- Carries the spin axis of a two-axis rate table and swings about the horizontal tilt axis. Datum: where the axes cross; x along tilt, z along spin toward the payload.
- Tilt shafts: shimmed 148 mm flanges seat at x = ±227, with 70 mm spigots, eight M8 on 128 mm, one 8 mm dowel and a 58 mm cable way.
- Spin bearing sleeve: 160 mm diameter, fitted from the rear; its shimmed flange seats at z = -17, six M8 on 182 mm.
- Spin motor stator: 230 mm diameter, shoulder at z = -61; closing plate at z = -101, eight M5 on 242 mm.
- Rear drum: 320 mm diameter, seat at z = -98, 254 mm pilot, eight M6 on 274 mm. Cables pass into it.
- Spin lock: bolted to a flat at y = -178 by four M5. Its ball plunger, M8, and its switch, M8x1, screw through the wall there; the switch's cable passes into the drum.
- Front cover: 3 mm sheet, seat at z = 79, twelve M4.
- The platter's back turns at z = 124.
- Loads: 40 kg at z = 254; up to 280 N m through one shaft.
- 30 a year, indoors.

The cradle must be stiff, yet its mass counts in every tilt acceleration. Iron would weigh 2.7 times as much as A356. Thirty a year suits a sand casting, machined on its seats.

The body is an octagon, 462 × 356 mm. A central barrel holds bearing sleeve and stator, and two crossing ribs tie it to the outer walls. The four pockets between them open to the front with 1.5 degrees of draft, so the walls grow from 14 mm at the front to 18 mm at the floor. The cables from the tilt shaft cross one of these pockets and leave through a 64 × 20 mm slot into the drum.

The side walls are 32 mm thick at the front. An M8 hole with 21.5 mm of thread is drilled 25 mm deep from a seat sunk 4 mm, and so stays blind.

The shaft seats are spot-faced 149 mm wide, so the shims lie on machined metal. The shims take up what boring leaves.

The part in build123d (millimetres):

```python
"""Cradle."""

import functools
import math
from typing import NamedTuple
from build123d import *

HOUSING_X = 314  # inner face of each housing
SPIN_NOSE_Z = 100  # nose of the spin bearing sleeve from the tilt axis
BREAK = 0.5  # the chamfer on cut edges that a hand meets
CELL_DRAFT = 1.5
EDGE = 1.5
BEARING_B = 20
SHAFT_BORE = 58
LAP_T = 3.5  # a shim under each trunnion and the spin sleeve; it is lapped to the wedge that brings the trunnions in line, and the spin axis square to them
SLEEVE_D = 160
SLEEVE_FLANGE_T = 14
SEAL_T = 10
CAP_SPIGOT = 4
NUT_B = 28
MOTOR_D = 230
MAGNET_OVER = 2
MOTOR_ROOM_D, STATOR_RING_L, PLATE_SPIGOT = 224, 11, 3
STATOR_PLAY, ROTOR_PLAY = 1, 0.5  # they take up the scatter in a motor's length, so that the plate seats on the casting alone, and the encoder hub on the rotor's hub
STATOR_DEEP = PLATE_SPIGOT + STATOR_PLAY + STATOR_RING_L  # from the tail face to the stack
HUB_FLANGE_T = 5
HUB_WEB = 18
SEAT_FIT = 0.09
TIGHT = {6: 5.98, 8: 7.98}


class Station(NamedTuple):
    """The lengths of one bearing station, from its spacer, its motor's stack and the tail face that its plate is bolted to; its sleeve's clearance, and the shim under the sleeve's flange."""
    spacer: float
    stack: float
    tail: float
    fit: float
    shim: float = 0
    bearings = property(lambda s: SEAL_T + 2 * BEARING_B + s.spacer)  # where the second bearing ends
    sleeve = property(lambda s: s.bearings + CAP_SPIGOT)
    floor = property(lambda s: s.sleeve - SLEEVE_FLANGE_T)  # the face that the sleeve is bolted to
    flange = property(lambda s: s.floor + s.shim)
    thread = property(lambda s: s.bearings + NUT_B + 0.5)  # where the locknut's thread ends
    stator = property(lambda s: s.tail - STATOR_DEEP - s.stack)
    rotor = property(lambda s: s.stator - MAGNET_OVER - ROTOR_PLAY)
    hub = property(lambda s: s.rotor - HUB_FLANGE_T)
    clamp = property(lambda s: s.stator + s.stack + MAGNET_OVER)  # where the rotor's hub ends
    shaft = property(lambda s: s.clamp - HUB_WEB)


SPIN_END = Station(77, 25, 201, SEAT_FIT, LAP_T)
CRADLE_X = 231
CRADLE_Y = 178
SIDE_HALF = 106
FLAT_HALF = 80
CRADLE_FRONT = 79
CRADLE_BACK = -95
CRADLE_WALL, SIDE_WALL, CRADLE_FLOOR, BARREL_R, MOTOR_BARREL_R, RIB_T, RIB_ANGLE = 14, 32, -78, 100, 131, 14, 50
TRUNNION_SPIGOT_D = 70
SPIGOT_L = 5
SPOT_FACE_D, SPOT_FACE = 149, 4  # it takes each trunnion's shim
COLLAR_D, DRUM_Z, DRUM_PILOT_D = 340, -98, 254
DUCT_R = 138
DUCT_W = 20
DUCT_L = 64
SENSOR_WAY_D = 8
LOCK_TRAVEL = 14
LOCK_FROM = 10
LOCK_TO = 82
DETENT_Z = 48
SENSOR_Z = LOCK_FROM + LOCK_TRAVEL / 2
DOWN = (Align.CENTER, Align.CENTER, Align.MAX)
SIDES = (1, -1)
COARSE = {3: 0.5, 4: 0.7, 5: 0.8, 6: 1, 8: 1.25, 12: 1.75, 16: 2}
CORE = {(8, 1.25): 6.8, (12, 1.75): 10.2}


class Holes(NamedTuple):
    """Like holes: their mouths, the way in, and "drill", "ream", "tap" or "slot". through: the thickness, if they break through. sink: a counterbore's diameter and depth. edge: the chamfer at the mouth."""
    name: str
    at: list
    way: tuple
    kind: str
    d: float
    depth: float
    through: float = 0
    sink: tuple = (0, 0)
    fine: float = 0
    edge: float = 0
    mouth = property(lambda h: h.sink[0] or h.d)
    pitch = property(lambda h: h.fine or COARSE[h.d])
    core = property(lambda h: CORE.get((h.d, h.pitch), h.d - h.pitch))
    drilled = property(lambda h: h.through or h.depth + (3 * h.pitch if h.kind == "tap" else 0))

    def seats(self):
        """Where the screws of these holes bear."""
        return [Plane(Vector(p) + Vector(self.way) * self.sink[1], z_dir=-Vector(self.way)).location for p in self.at]


def drill(*groups):
    """Cuts groups of holes into the part that is being built."""
    for holes in groups:
        steps = [(holes.d, holes.depth), holes.sink] + ([(holes.core, holes.drilled)] if holes.kind == "tap" and holes.drilled > holes.depth else [])
        with Locations(*[Plane(p, z_dir=-Vector(holes.way)) for p in holes.at]):
            for d, depth in steps:
                if d:
                    Cylinder(d / 2, depth, align=DOWN, mode=Mode.SUBTRACT)
            if holes.edge:
                Cone(holes.mouth / 2 - holes.edge, holes.mouth / 2 + holes.edge, 2 * holes.edge, align=DOWN, mode=Mode.SUBTRACT)


def moved(holes, place):
    """The same holes, seen from the frame in which place is given."""
    return holes._replace(at=[tuple((place * Pos(*p)).position) for p in holes.at], way=tuple((place * Pos(*holes.way)).position - place.position))


def polar(r, angle):
    return r * math.cos(math.radians(angle)), r * math.sin(math.radians(angle))


def circle_of(pcd, count, z, first=0):
    return [(*polar(pcd / 2, first + k * 360 / count), z) for k in range(count)]


def at_height(points, z):
    return [(p[0], p[1], z) for p in points]


def broken(corners):
    """The points of a half section from (r, z) or (r, z, chamfer) corners."""
    points = []
    for before, corner, after in zip(corners[-1:] + corners, corners, corners[1:] + corners[:1]):
        here = Vector(*corner[:2])
        ends = [here + (Vector(*other[:2]) - here).normalized() * corner[2] for other in (before, after)] if corner[2:] else [here]
        points += [(p.X, p.Y) for p in ends]
    return points


def half_section(corners):
    with BuildSketch(Plane.XZ) as section:
        Polygon(*broken(corners), align=None)
    return section.sketch


def bore_section(*steps):
    """The room of a stepped bore, from (diameter, z) corners."""
    return half_section([(0, steps[0][1]), *[(d / 2, z) for d, z in steps], (0, steps[-1][1])])


TO_FLOOR, TO_SKY = (0, 0, -1), (0, 0, 1)
SLEEVE_PCD = 182
PLATE_PCD = 242
TRUNNION_PCD = 128


def seat_section(st):
    """The bores for sleeve and stator, in a housing or the cradle."""
    return bore_section((SLEEVE_D, 0), (SLEEVE_D, st.floor - 1), (SLEEVE_D + 2, st.floor), (MOTOR_ROOM_D, st.floor), (MOTOR_ROOM_D, st.stator),
                        (MOTOR_D + 0.05, st.stator), (MOTOR_D + 0.05, st.tail - 1), (MOTOR_D + 2.05, st.tail))


def seat_holes(st):
    return [Holes("sleeve screws", circle_of(SLEEVE_PCD, 6, st.floor), TO_FLOOR, "tap", 8, 18),
            Holes("plate screws", circle_of(PLATE_PCD, 8, st.tail, 22.5), TO_FLOOR, "tap", 5, 12)]


TRUNNION_SEAT = CRADLE_X - SPOT_FACE - HOUSING_X
SPIN_STATION = Plane((0, 0, SPIN_NOSE_Z), (0, 1, 0), (0, 0, -1)).location
TILT_STATIONS = {s: Plane((s * HOUSING_X, 0, 0), (0, s, 0), (s, 0, 0)).location for s in SIDES}
CRADLE_TAIL = SPIN_NOSE_Z - SPIN_END.tail
CRADLE_CORNERS = [(CRADLE_X, -SIDE_HALF), (CRADLE_X, SIDE_HALF), (FLAT_HALF, CRADLE_Y), (-FLAT_HALF, CRADLE_Y), (-CRADLE_X, SIDE_HALF), (-CRADLE_X, -SIDE_HALF), (-FLAT_HALF, -CRADLE_Y), (FLAT_HALF, -CRADLE_Y)]


def octagon(grow=0.0, corner=3.0):
    with BuildSketch() as outline:
        Polygon(*CRADLE_CORNERS, align=None)
        if grow:
            offset(amount=grow, kind=Kind.INTERSECTION)
        fillet(outline.vertices(), corner)
    return outline.sketch


@functools.cache
def cradle_pockets(top=CRADLE_FRONT):
    """The four cored pockets between the barrel, the ribs and the walls."""
    deep, lean = top - CRADLE_FLOOR, math.tan(math.radians(CELL_DRAFT))
    with BuildPart() as pockets:
        with BuildSketch(Plane.XY.offset(CRADLE_FLOOR)):
            Polygon(*CRADLE_CORNERS, align=None)
            offset(amount=-CRADLE_WALL - 4, kind=Kind.INTERSECTION)
            Rectangle(2 * (CRADLE_X - SIDE_WALL - 4), 2 * CRADLE_Y, mode=Mode.INTERSECT)
        extrude(amount=deep, taper=-CELL_DRAFT)
        revolve(bore_section((2 * MOTOR_BARREL_R, CRADLE_FLOOR), (2 * MOTOR_BARREL_R - 3, -16), (2 * BARREL_R + 2, 12), (2 * (BARREL_R + 1 - lean * (top - 12)), top)), Axis.Z, mode=Mode.SUBTRACT)
        for angle in (RIB_ANGLE, -RIB_ANGLE):
            with BuildSketch(Plane.XY.offset(CRADLE_FLOOR)):
                Rectangle(3 * CRADLE_X, RIB_T + 8, rotation=angle)
            extrude(amount=deep, taper=CELL_DRAFT, mode=Mode.SUBTRACT)
        fillet(pockets.edges().filter_by(lambda e: e.center().Z < top - 1 and not e.is_interior and not is_seam(e)), 5)
    return pockets.part


def is_seam(edge):
    return abs(edge.position_at(0).Y) + abs(edge.position_at(1).Y) < 1e-6


LID_SCREWS = [(a * x, b * y) for x, y in ((50, CRADLE_Y - 7), (150, 137), (CRADLE_X - 12, 60)) for a in SIDES for b in SIDES]
LID_TAPS = Holes("cover screws", at_height(LID_SCREWS, CRADLE_FRONT), TO_FLOOR, "tap", 4, 11)
DRUM_PCD = 274
CRADLE_REAR_HOLES = [*[moved(h, SPIN_STATION) for h in seat_holes(SPIN_END)], Holes("drum screws", circle_of(DRUM_PCD, 8, DRUM_Z, 22.5), TO_SKY, "tap", 6, 12),
                     Holes("sensor cable", [(0, -DUCT_R, DRUM_Z)], TO_SKY, "drill", SENSOR_WAY_D, 26, 26)]
TRUNNION_TAPS = {s: [moved(h, TILT_STATIONS[s]) for h in (Holes("trunnion screws", circle_of(TRUNNION_PCD, 8, TRUNNION_SEAT, 22.5), TO_FLOOR, "tap", 8, 21.5),
                                                          Holes("trunnion dowel", circle_of(TRUNNION_PCD, 1, TRUNNION_SEAT), TO_FLOOR, "ream", TIGHT[8], 9))] for s in SIDES}
LOCK_SCREWS = [(s * 19.5, z) for s in SIDES for z in (LOCK_FROM + 7, LOCK_TO - 12)]
LOCK_TAPS = [Holes("lock screws", [(x, -CRADLE_Y, z) for x, z in LOCK_SCREWS], (0, 1, 0), "tap", 5, 10, CRADLE_WALL + 3),
             Holes("ball plunger", [(0, -CRADLE_Y, DETENT_Z)], (0, 1, 0), "tap", 8, CRADLE_WALL + 3, CRADLE_WALL + 3),
             Holes("lock switch", [(0, -CRADLE_Y, SENSOR_Z)], (0, 1, 0), "tap", 8, CRADLE_WALL + 3, CRADLE_WALL + 3, fine=1)]
DUCT_DEEP = 30


def duct(over=0):
    with BuildSketch() as slot:
        with Locations((-DUCT_R, 0)):
            SlotOverall(DUCT_L + over, DUCT_W + over, rotation=90)
    return slot.sketch


with BuildPart() as cradle:
    extrude(Pos(0, 0, CRADLE_BACK) * octagon(), amount=CRADLE_FRONT - CRADLE_BACK)
    chamfer(cradle.edges().group_by(Axis.Z)[0], EDGE)
    chamfer(cradle.edges().group_by(Axis.Z)[-1], BREAK)
    revolve(bore_section((COLLAR_D, CRADLE_BACK), (COLLAR_D, DRUM_Z + BREAK), (COLLAR_D - 2 * BREAK, DRUM_Z),
                         (DRUM_PILOT_D - 0.1, DRUM_Z), (DRUM_PILOT_D - 0.1, CRADLE_TAIL + 0.5), (DRUM_PILOT_D - 1.1, CRADLE_TAIL)), Axis.Z)
    add(cradle_pockets(), mode=Mode.SUBTRACT)
    revolve(SPIN_STATION * seat_section(SPIN_END), Axis.Z, mode=Mode.SUBTRACT)
    for side in SIDES:  # the trunnion's seat, and the way for the cables; the second is bored from the first and the shims true both, in place of line boring
        seat = bore_section((SPOT_FACE_D + 2 * BREAK, SPOT_FACE), (SPOT_FACE_D, SPOT_FACE - BREAK), (SPOT_FACE_D, 0), (TRUNNION_SPIGOT_D + 1, 0), (TRUNNION_SPIGOT_D, -0.5),
                            (TRUNNION_SPIGOT_D, -SPIGOT_L), (SHAFT_BORE, -SPIGOT_L), (SHAFT_BORE, SPOT_FACE - SIDE_WALL - 5))
        revolve(TILT_STATIONS[side] * Pos(0, 0, TRUNNION_SEAT) * seat, Axis.X, mode=Mode.SUBTRACT)
    extrude(Pos(0, 0, DRUM_Z) * duct(), amount=DUCT_DEEP, mode=Mode.SUBTRACT)
    drill(LID_TAPS, *CRADLE_REAR_HOLES, *TRUNNION_TAPS[1], *TRUNNION_TAPS[-1], *LOCK_TAPS)

result = cradle.part
```
